- Top centre panel of a household robot: it frames five buttons, shows lamps only when they are lit, and holds the carrying handle.
- Datum: panel centre; z = 0 on the cover's top face; y forward, mm.
- The cover has 5.2 holes with ledges at z -2.3, for 2.2 screws from below, at (±75, 14) and (±60, -47).
- Buttons: one 35.5 across at (0, 0); four of 16.6 x 5.2 at x ±11.85 and ±35.55, y -51. Their wider flanges rise to z 4 and must be held in.
- Lamp mask: it lies loose on the cover, z 0 to 2, within radius 72 and y up to 57.5, and must be held down.
- Handle: 3.56 pins on the axis y 2.4, z 2, at x ±(78.5 to 81.5). Each pulls up with 19 N. It swings up 99° and stops on the panel's edge at y -2.
- Room: radius 102 behind y -2; ahead of it, radius 81.9 and y up to 60.4.
- 600,000 a year; fingers, household cleaners.

The handle's pull decides the material, and the lamps decide its tint. Dark polycarbonate is tough, hides what is unlit and lets lit lamps through. Its weak spot is cleaners: ammonia, alkalis and some solvents can craze it where it is loaded. Moulded panels must still be wetted with common household cleaners while the handle pulls at them with 19 N a side; if they craze, a clear blend of polycarbonate and polyester takes its place. It is moulded in a polished cavity and gated at the edge that the handle covers.

The top is 2 mm thick with 1.8 mm side walls. Each handle pin bears under the top, about 12.6 mm from the nearest screw. On a plain strip 20 mm wide, 19 x 12.6/(20 x 2²/6) = 18 MPa. Ribs beside the pins add to that section and carry the handle's push at its stop back into the panel. These ribs end at y 13, where they still meet the bosses at (±75, 14) and the inner one clears the pilot hole by 0.2 mm. Ended at y 13.4, it would run about 0.15 mm into the hole.

The pin slots are 4 mm wide and open downward. The handle is laid in place and the panel closes over it, with no side core.

Four bosses drop into the cover's holes, so the screws stay out of sight. The button openings are 36 mm across and 17 x 5.6 mm, smaller than the flanges. The small ones have bevelled surrounds 0.9 mm deep that guide a fingertip.

CAD program (build123d, mm):

```python
"""Panel. Its z counts from the floor: the brief's z = 0 is COVER_TOP, 77 here."""

import math
from build123d import *

SIDES = (1, -1)  # right, left
WALL = 2
DRAFT = 0.6
PILOT = {2.2: 1.75, 2.9: 2.3}  # holes for thread-forming screws
COVER_LOW, COVER_TOP, PANEL_TOP = 74.7, 77, 83
PANEL_R = 101.5
CROWN_R = 81.5
HANDLE_REAR = -2
BAR_REAR = 60
HANDLE_PIVOT = (2.4, 79)
HANDLE_PIN_D = 3.6
CLEAN_R, KEY_SIZE, KEY_PITCH, KEY_Y = 18, (17, 5.6), 23.7, -51
KEYS = [((k - 1.5) * KEY_PITCH, KEY_Y) for k in range(4)]
PANEL_SCREWS = [(s * x, y) for x, y in ((75, 14), (60, -47)) for s in SIDES]


def polar(r, angle, about=(0, 0)):
    return about[0] + r * math.cos(math.radians(angle)), about[1] + r * math.sin(math.radians(angle))


def bearing(a, b):
    return math.degrees(math.atan2(b[1] - a[1], b[0] - a[0]))


def outline(*corners):
    """A sketch through corners (x, y) or (x, y, radius)."""
    face = Face(Wire.make_polygon([c[:2] for c in corners]))
    for x, y, radius in (c for c in corners if len(c) > 2 and c[2]):
        face = face.fillet_2d(radius, [min(face.vertices(), key=lambda v: math.hypot(v.X - x, v.Y - y))])
    return face if face.normal_at().Z > 0 else -face


def box(x0, x1, y0, y1, r=0):
    return outline((x0, y0, r), (x1, y0, r), (x1, y1, r), (x0, y1, r))


def rect(w, h, at=(0, 0), r=0):
    return box(at[0] - w / 2, at[0] + w / 2, at[1] - h / 2, at[1] + h / 2, r)


def disc(r, at=(0, 0)):
    return Face(Wire.make_circle(r, Plane((*at, 0))))


def hull(*circles):
    """The outline of a belt round circles (centre, radius), given anticlockwise."""
    pairs = list(zip(circles, circles[1:] + circles[:1]))
    normals = [bearing(a, b) - math.degrees(math.acos((ra - rb) / math.dist(a, b))) for (a, ra), (b, rb) in pairs]
    edges = []
    for k, ((a, ra), (b, rb)) in enumerate(pairs):
        start, wrap = normals[k - 1], (normals[k] - normals[k - 1]) % 360
        edges.append(Edge.make_three_point_arc(*(polar(ra, start + wrap * f, a) for f in (0, 0.5, 1))))
        edges.append(Edge.make_line(polar(ra, normals[k], a), polar(rb, normals[k], b)))
    return Face(Wire(edges))


def slot(length, width, at=(0, 0)):
    return hull(*(((at[0] + s * (length - width) / 2, at[1]), width / 2) for s in SIDES))


def around(angle, r=0, about=(0, 0)):
    """The place at radius r, this many degrees to the right of straight ahead; its y points outward."""
    return Pos(*about) * Rot(0, 0, -angle) * Pos(0, r)


def prism(sketch, z0, z1, draft=None):
    """The sketch extruded from z0, where it has its size, to z1. Walls over 3 mm lean in by the usual draft."""
    draft = (DRAFT if abs(z1 - z0) > 3.001 else 0) if draft is None else draft
    solid = Solid.extrude(sketch.face().moved(Pos(0, 0, z0)), (0, 0, z1 - z0))
    walls = [f for f in solid.faces() if abs(f.normal_at().Z) < 0.01]
    return solid.draft(walls, Plane((0, 0, z0), z_dir=(0, 0, z1 - z0)), draft) if draft else solid


def spun(*profile, at=(0, 0)):
    """The profile (r, z) revolved about an upright axis."""
    return Solid.revolve(outline(*profile).moved(Plane.XZ.location), 360, Axis.Z).moved(Pos(*at) * Rot(0, 0, -87))


def pad(z0, z1, *sketches, draft=None, mode=Mode.ADD):
    add([prism(face, z0, z1, draft) for sketch in sketches for face in sketch.faces()], mode=mode)


def pocket(z0, z1, *sketches, draft=None):
    pad(z0, z1, *sketches, draft=draft, mode=Mode.SUBTRACT)


def pierce(z0, z1, *sketches):
    pocket(z0, z1, *sketches, draft=0)


def holes(z0, z1, d, places, draft=0):
    pocket(z0, z1, *(disc(d / 2, p) for p in places), draft=draft)


def remove(*solids):
    add(list(solids), mode=Mode.SUBTRACT)


def keep(solid):
    add(solid, mode=Mode.INTERSECT)


def bosses(root, tip, screw, places):
    """Bosses for thread-forming screws, twice the screw across at the tip."""
    pad(tip, root, *(disc(screw + 0.1, p) for p in places), draft=-1)


def crown(drop=0):
    """The top of the centre: flat, with a conical margin."""
    return spun((0, 70), (PANEL_R + 2, 70), (PANEL_R + 2, 79.7 - drop), (CROWN_R - 0.8, PANEL_TOP - drop), (0, PANEL_TOP - drop))


def panel_outline(inset):
    return (disc(PANEL_R - inset) & box(-110, 110, -110, HANDLE_REAR - inset)) + (disc(CROWN_R - inset) & box(-110, 110, -20, BAR_REAR - inset))


ceiling = PANEL_TOP - WALL
with BuildPart() as panel:
    pad(COVER_TOP, PANEL_TOP, panel_outline(0))
    keep(crown())
    remove(prism(panel_outline(1.8), COVER_TOP, PANEL_TOP) & crown(WALL))
    bosses(ceiling + 0.5, COVER_LOW, 2.2, PANEL_SCREWS)
    holes(COVER_LOW, ceiling, PILOT[2.2], PANEL_SCREWS)
    # short ribs that hold the lamp mask down
    pad(ceiling, COVER_TOP + WALL, *(around(a) * box(-0.6, 0.6, 56, 66) for a in (60, 110, -60, -110)))
    # button openings, the small ones in bevelled surrounds
    pierce(ceiling, PANEL_TOP, disc(CLEAN_R), *(slot(*KEY_SIZE, p) for p in KEYS))
    pocket(PANEL_TOP, PANEL_TOP - 0.9, *(slot(KEY_SIZE[0] + 3.6, KEY_SIZE[1] + 3.6, p) for p in KEYS), draft=58)
    # bearings of the handle's pins, and ribs that tie them to its stop and end in the screw bosses, clear of the pilot holes
    pad(ceiling + 0.5, COVER_TOP, *(box(s * 74, s * (CROWN_R - 0.5), HANDLE_REAR - 1.6, HANDLE_REAR - 0.2) + [box(s * x, s * (x + 1.6), -40, PANEL_SCREWS[0][1] - 1) for x in (73, 76.2)] for s in SIDES))
    pocket(COVER_TOP, ceiling, *(rect(7, HANDLE_PIN_D + 0.4, (s * CROWN_R, HANDLE_PIVOT[0])) for s in SIDES))

result = panel.part
```
